Coins that a toy bank swallows land in this part, which a child pulls out by hand; it should hold 30 coins of 25 × 2 mm, stay shut when the toy is carried and open at 5 N or less. Measured from the body's front face, its centreline and the lower edge of the opening, the opening is 63.4 mm wide and 34 high with 3 mm corners and 1.8 deep, then 58.2 wide; the sill ends 3.2 behind the face, the floor behind it lies 0.7 lower, two rails run on within 0.4 mm of sill height, 9 mm either side of the centre, and a wall stands 47.6 behind the face. Three stripes 3.2 wide and 0.7 proud run down the body to the opening, one at the centre and one 20.7 to either side, and the drawer carries them on. Coins drop in from above, from just behind the face to 37 mm back, and no gap may pass a 1 mm coin. Yearly need: 100,000.

Thirty such coins fill 29 cm³, and loose coins pack badly, so I use the room there is: a box 57.4 mm wide and 47 mm deep with 1.3 mm walls holds about 77 cm³. It is an ABS moulding with a deep core from above and no slides.

The front panel is 62.8 mm wide at the top, 0.3 mm clear of the opening each side, and narrows downward by its draft. A fin 3.2 mm thick stands 9 mm out as the pull, its nose rounded to 2.5 mm.

The catch is part of the floor: a tongue 12 mm wide, 13 long and 1 thick whose nub drops behind the sill. Its steep side is at 45°, so a pull releases it, and a long ramp lets it ride in. Lifting by 0.65 mm strains the tongue by about 0.7 %. A tongue as thick as the floor, without pips on the rim, misses both needs: with ABS at 2300 MPa and a friction of 0.3, a box held down by its coins takes about 8 N to open, not 5, and one tipped forward rises by its 0.4 mm of play and lets go at about 2 N, though it weighs 2.6 N when full. So the tongue is thinned from above to 1 mm, and the rim of each side wall has a pip 0.3 mm high just behind the front panel, which leaves 0.1 mm of play. The pip's rear is a ramp 1 mm long, because the nub lifts the box on its way in over the sill and a square pip would butt against the opening's upper edge. Two mouldings don't meet 0.1 mm at the first try, so the tool starts with lower pips and is cut deeper to fit.

The 45° side lifts the nub by 0.5 mm before its round tip takes over. In a box held down, the tongue then presses with 1.9 N, and the pull is 1.9 × 1.3 / 0.7 = 3.5 N. Tipped forward, the box rises by 0.1 mm and the tongue presses with 1.5 N: 2.8 N, and 0.5 N of friction at the pips, make 3.3 N. I therefore estimate 3 to 4 N to open, to be tested. A full box tipped forward has only 0.7 N in hand, so the test must include jolts.

The lower and side edges of the rear end are chamfered by 1.2 mm, so the box finds its opening.

CAD program (CadQuery, mm):

```python
"""Drawer, shut in the body.

x runs across from the centreline, y to the back and z up. The body's front face is at y = -37, the lower edge of the opening at z = 4."""

import math
import cadquery as cq

SIDES = (1, -1)
WALL = 1.5
PLAY = 0.2
DRAFT = 0.6  # degrees, on ribs, bosses and pockets
LEAD_IN = 0.3
SINK = 0.5  # how far a feature starts inside the wall that carries it
BLEND = 0.6  # on edges that the hand meets
HALF = 40
FRONT = -37
WINDOW_Z = (4, 38)
WINDOW_REBATE = 1.8
STRIPE_X, STRIPE_W, STRIPE_H = 20.7, 3.2, 0.7
DRAWER_HALF, DRAWER_BACK, DRAWER_WALL, DRAWER_Z = 28.7, 10, 1.3, (4.1, 37.7)  # the box behind the face
FACE_HALF, FACE_R = 31.4, 2.8
PULL_T, PULL_FRONT, PULL_R = 3.2, -46, 2.5
DRAWER_LEAD_IN, RIM_LEAD_IN = 1.2, 0.8  # round its rear end
SILL_BACK = FRONT + 2 * WALL + PLAY
TONGUE_W, TONGUE_L, TONGUE_SLOT, TONGUE_TIP = 12, 13, 1, SILL_BACK - 0.4
TONGUE_T = 1  # thinner than the floor, or the catch takes more than 5 N
NUB_W, NUB_H, NUB_R, NUB_RAMP = 3, 0.75, 0.5, 1.6
PIP_H, PIP_L, PIP_RAMP = 0.3, 2, 1  # the ramp is part of the length


def pad(width, y0, y1, start, end, draft_angle=DRAFT):
    """A block about the centreline. It has its size at the start, and narrows toward the end by the draft."""
    return (
        cq.Workplane("XY", origin=(0, (y0 + y1) / 2, start))
        .rect(width, y1 - y0)
        .extrude(end - start, taper=draft_angle)
    )


def profile(corners, start, end):
    """An outline in (y, z), extruded along x."""
    return cq.Workplane("YZ", origin=(start, 0, 0)).polyline(corners).close().extrude(end - start)


def drawer_face():
    (z0, z1), back = DRAWER_Z, FRONT + WINDOW_REBATE
    lean = (z1 - z0) * math.tan(math.radians(DRAFT))
    face = (
        cq.Workplane("XZ", origin=(0, FRONT - 1, 0))
        .polyline([(FACE_HALF - lean, z0), (FACE_HALF, z1), (-FACE_HALF, z1), (lean - FACE_HALF, z0)])
        .close()
        .extrude(-(WINDOW_REBATE + 2))
        .edges("|Y")
        .fillet(FACE_R)
    )
    section = [(FRONT - 0.1, z1), (back, z1), (back - lean, z0), (FRONT - 0.1 + lean, z0)]
    return face.intersect(profile(section, -HALF, HALF))


def drawer_pull():
    (z0, z1), root = DRAWER_Z, FRONT + 1
    return (
        pad(PULL_T, PULL_FRONT, root, z1, z0)
        .faces("<Y")
        .edges("|X")
        .fillet(PULL_R)
        .edges()
        .filter(lambda e: abs(e.Center().x) > 1 and e.Center().y < root - 1)
        .fillet(BLEND)
    )


def drawer_nub():
    """Its steep flank leans on the sill's rear edge, and its long one rides in over the sill."""
    root = SILL_BACK - (DRAWER_Z[0] - WINDOW_Z[0])
    section = [(root, DRAWER_Z[0]), (root + NUB_H, DRAWER_Z[0] - NUB_H), (root + NUB_H + NUB_RAMP, DRAWER_Z[0])]
    return profile(section, -NUB_W / 2, NUB_W / 2).edges("<Z").fillet(NUB_R)


(z0, z1), back = DRAWER_Z, FRONT + WINDOW_REBATE
drawer = (
    pad(2 * DRAWER_HALF, FRONT + SINK, DRAWER_BACK, z1, z0)
    .faces(">Y")
    .edges("not >Z")
    .chamfer(DRAWER_LEAD_IN)
)
rim = [(DRAWER_BACK - RIM_LEAD_IN, z1), (DRAWER_BACK, z1 - RIM_LEAD_IN), (DRAWER_BACK, z1)]
drawer = drawer.cut(profile(rim, -HALF, HALF)).union(drawer_face()).union(drawer_pull())

half, tip = STRIPE_W / 2 + 0.1, FRONT - STRIPE_H - 0.1
for side in SIDES:
    stripe = (
        cq.Workplane("XY", origin=(side * STRIPE_X, 0, z1))
        .polyline([
            (half, FRONT + 1), (half, tip + LEAD_IN), (half - LEAD_IN, tip),
            (LEAD_IN - half, tip), (-half, tip + LEAD_IN), (-half, FRONT + 1),
        ])
        .close()
        .extrude(z0 - z1, taper=DRAFT)
    )
    drawer = drawer.union(stripe)

drawer = drawer.cut(
    pad(2 * (DRAWER_HALF - DRAWER_WALL), back - PLAY, DRAWER_BACK - DRAWER_WALL, z1, z0 + DRAWER_WALL)
)

# the tongue, and its nub behind the sill
slot = (
    pad(TONGUE_W + 2 * TONGUE_SLOT, TONGUE_TIP - TONGUE_SLOT, TONGUE_TIP + TONGUE_L, z0, z0 + DRAWER_WALL, 0)
    .edges("|Z")
    .fillet(LEAD_IN)
    .cut(pad(TONGUE_W, TONGUE_TIP, TONGUE_TIP + TONGUE_L, z0, z0 + TONGUE_T, 0))
)
drawer = drawer.cut(slot).union(drawer_nub())

# pips on the rims take up the play under the opening's upper edge, so that the nub can't rise over the sill
pip = [(back, z1), (back, z1 + PIP_H), (back + PIP_L - PIP_RAMP, z1 + PIP_H), (back + PIP_L, z1)]
for side in SIDES:
    drawer = drawer.union(
        profile(pip, side * (DRAWER_HALF - DRAWER_WALL + PLAY), side * (DRAWER_HALF - PLAY))
    )

result = drawer
```
